Please design the fixed axle for a crawler's middle wheel; 60 a year. Datum is the outer face of the hull wall, positive outward.

Inside, the wall and its doubler are 9 mm thick, followed by a 3 mm washer and an M16 lock nut 19.6 mm high. Outside, a 3 mm steel ring, 36 mm across with a 24.4 mm bore, lies on the wall round an O-ring; the axle clamps it. Two 6204 bearings (20 mm bore, inner ring 28.6 mm across its shoulder) with a spacer fill 10 to 86 mm. A washer and an M10 × 20 screw close the outer end. The washer must seat on the axle, not on the bearing.

The worst load is 1,140 N across the axle at 55 mm, when one wheel carries a whole side, together with 680 N outward at the track's tread, 105 mm below the axis, as the machine skids round. The axle doesn't turn. Wet pipes, grit.

Bending decides this axle. At the inner bearing's shoulder the moment is 1,140 N × 45 mm + 680 N × 105 mm = 123 N m, and a 20 mm journal has 785 mm³, so it sees 157 MPa. C45 carries that. The piece is turned from bar, with two milled flats, and zinc plated outside its seats.

A 40 mm flange, 5.5 mm thick, presses on the ring. To keep that joint shut right round under 131 N m, the clamp needs about 20 kN, or 127 MPa in an M16 thread. The threaded tail is 39 mm long and ends 36 mm inside the datum, enough to fill the nut, which ends at 31.6 mm.

Flats 36 mm apart on the flange hold the axle while the nut is tightened. A 27 mm step, 1.5 mm high, touches only the bearing's inner ring and keeps the flange off its seal. The journal ends at 86.3 mm, so the washer lands on steel with 0.3 mm to spare. The M10 thread is 20 mm deep.

The part in CadQuery (millimetres):

```python
"""Stub axle."""

import math
import cadquery as cq

SIDES = (1, -1)
PITCH = {3: 0.5, 4: 0.7, 5: 0.8, 6: 1, 8: 1.25, 10: 1.5, 12: 1.75, 16: 2}
LEAD = 0.5  # lead-in chamfer of bores and shaft ends
WHEEL_W = 90
WHEEL_GAP = 10
DISH_H = 14
B6204 = (20, 47, 14)
AXLE_THREAD, AXLE_TAIL, AXLE_FLANGE_D, AXLE_FLATS = 16, 36, 40, 36
AXLE_SCREW, AXLE_TAP, AXLE_FLOAT = 10, 20, 0.3
SHIM_T = 3

TAP_RUN = 5  # the drill goes on so far past a blind thread


def tapped(d, depth):
    """A blind thread from z = 0 downward, with the drilled hole under it."""
    core = round(d - PITCH[d] + 0.01, 1) / 2
    return (
        cq.Workplane("XZ")
        .polyline([(0, 0), (d / 2, 0), (d / 2, -depth), (core, -depth), (core, -depth - TAP_RUN), (0, -depth - TAP_RUN - 0.6 * core)])
        .close()
        .revolve(360, (0, 0), (0, 1))
    )


AXLE_END = WHEEL_GAP + WHEEL_W - DISH_H
AXLE_TIP = AXLE_END + AXLE_FLOAT  # the washer seats on the axle, not on the bearing

thread_r, flange_r, seat_r = AXLE_THREAD / 2, AXLE_FLANGE_D / 2, B6204[0] / 2
flange_top = WHEEL_GAP - 1.5
fillet_r = 0.6
fillet_mid = fillet_r * (1 - math.sqrt(0.5))

axle = (
    cq.Workplane("XZ")
    .moveTo(0, -AXLE_TAIL)
    .lineTo(thread_r - 1.5, -AXLE_TAIL)
    .lineTo(thread_r, -AXLE_TAIL + 1.5)
    .lineTo(thread_r, SHIM_T)
    .lineTo(flange_r - LEAD, SHIM_T)
    .lineTo(flange_r, SHIM_T + LEAD)
    .lineTo(flange_r, flange_top - LEAD)
    .lineTo(flange_r - LEAD, flange_top)
    .lineTo(13.5, flange_top)
    .lineTo(13.5, WHEEL_GAP)
    .lineTo(seat_r + fillet_r, WHEEL_GAP)
    .threePointArc((seat_r + fillet_mid, WHEEL_GAP + fillet_mid), (seat_r, WHEEL_GAP + fillet_r))
    .lineTo(seat_r, AXLE_TIP - 0.8)
    .lineTo(seat_r - 0.8, AXLE_TIP)
    .lineTo(0, AXLE_TIP)
    .close()
    .revolve(360, (0, 0), (0, 1))
)
axle = axle.cut(tapped(AXLE_SCREW, AXLE_TAP).translate((0, 0, AXLE_TIP)))

flats = (
    cq.Workplane("XY")
    .pushPoints([(0, side * AXLE_FLATS) for side in SIDES])
    .rect(AXLE_FLANGE_D, AXLE_FLATS)
    .extrude(WHEEL_GAP)
)
axle = axle.cut(flats)

result = axle
```
